A foot pedal opens a machine's lid through a shaft that rocks 17 degrees in two plain bushes, and each bush needs a support on the steel base plate, with its axis 109 mm above the plate. The bush has a body 24 mm across and 8 mm long, and a 2 mm flange that bears on the support's outer face; an arm swings 2.5 mm outside that face, and a beam stands 27 mm behind the axis. A person may stand on the pedal with 800 N, which then rests on a stop, so allow the same 800 N at a bush in any direction square to the shaft; the floor around is mopped, and 600 supports are needed a year, two for each machine.

This is an angle of 8 mm mild steel, laser-cut, bent once to an 8 mm inside radius, drilled for its screws and zinc-plated against the damp.

The foot turns inwards, away from the arm, and the same bracket serves both ends of the shaft, turned round.

The upright is 40 mm wide, which clears the beam by 7 mm and leaves 8 mm of steel round the bush. The worst load pushes forwards or backwards, 93 mm above the bend: 800 × 93 = 74 N m on a section of 8 × 40² / 6 = 2,133 mm³ gives 35 N/mm², about a seventh of the steel's yield strength. The foot's twisting between upright and screws is more severe, and it sets the sheet's thickness. The same load tips the bracket over one end of the bend, 31 mm from the further screw, which must hold it down with about 800 × 109 / 31 = 2,800 N. The bend itself stands clear of the base plate, so the foot beside it takes the whole tipping moment as twist: 800 × 105 = 84 N m on 0.29 × 40 × 8² = 742 mm³, or 113 N/mm², under the 136 at which this steel yields in shear. A 4 mm sheet would reach 800 × 107 / (0.31 × 40 × 4²) = 430 N/mm², three times too much, and a 6 mm one 800 × 106 / (0.3 × 40 × 6²) = 196. The 8 mm foot is still to be tested.

The bush is pressed into a 23.9 mm hole. Two 6.6 mm holes in the 42 mm foot take M6 screws 16 mm long, which leaves 8 mm of thread for the base plate, and their play lets both bushes line up on the shaft before the screws are tightened. These holes start 5 mm from the bend, which would pull them out of shape, so they are drilled after bending.

The part in build123d (millimetres):

```python
"""Pedal bracket."""

from build123d import *

CUT = Mode.SUBTRACT


def grid(us, vs, centre=(0, 0)):
    return [(centre[0] + u, centre[1] + v) for v in vs for u in us]


BASE_Z, BASE_T = 72, 8
BASE_TOP = BASE_Z + BASE_T
PIVOT = (235, 189)
PEDAL_BUSH_D = 24
BRACKET_T = 8  # the foot takes the tipping moment as twist
BRACKET_HOLES = grid((24,), (-11, 11))


def holes(plane, d, points, reach=10):
    with Locations(plane), Locations(*points):
        Cylinder(d / 2, 2 * reach, mode=CUT)


def strip(plane, points, t, r):
    """The section of a sheet whose middle runs through points, with inside radius r."""
    with BuildSketch(plane) as s:
        with BuildLine():
            FilletPolyline(*points, radius=r + t / 2)
        trace(line_width=t)
    return s.sketch


def bent(plane, points, t, half, r=None):
    extrude(strip(plane, points, t, r or t), half, dir=plane.z_dir, both=True)


m, high = BRACKET_T / 2, PIVOT[1] - BASE_TOP
with BuildPart() as p:
    bent(Plane.XZ, [(m, high + 20), (m, m), (42, m)], BRACKET_T, 20)
    holes(Plane.YZ, PEDAL_BUSH_D - 0.1, [(0, high)])
    holes(Plane.XY, 6.6, BRACKET_HOLES)  # drilled after bending

result = p.part
```
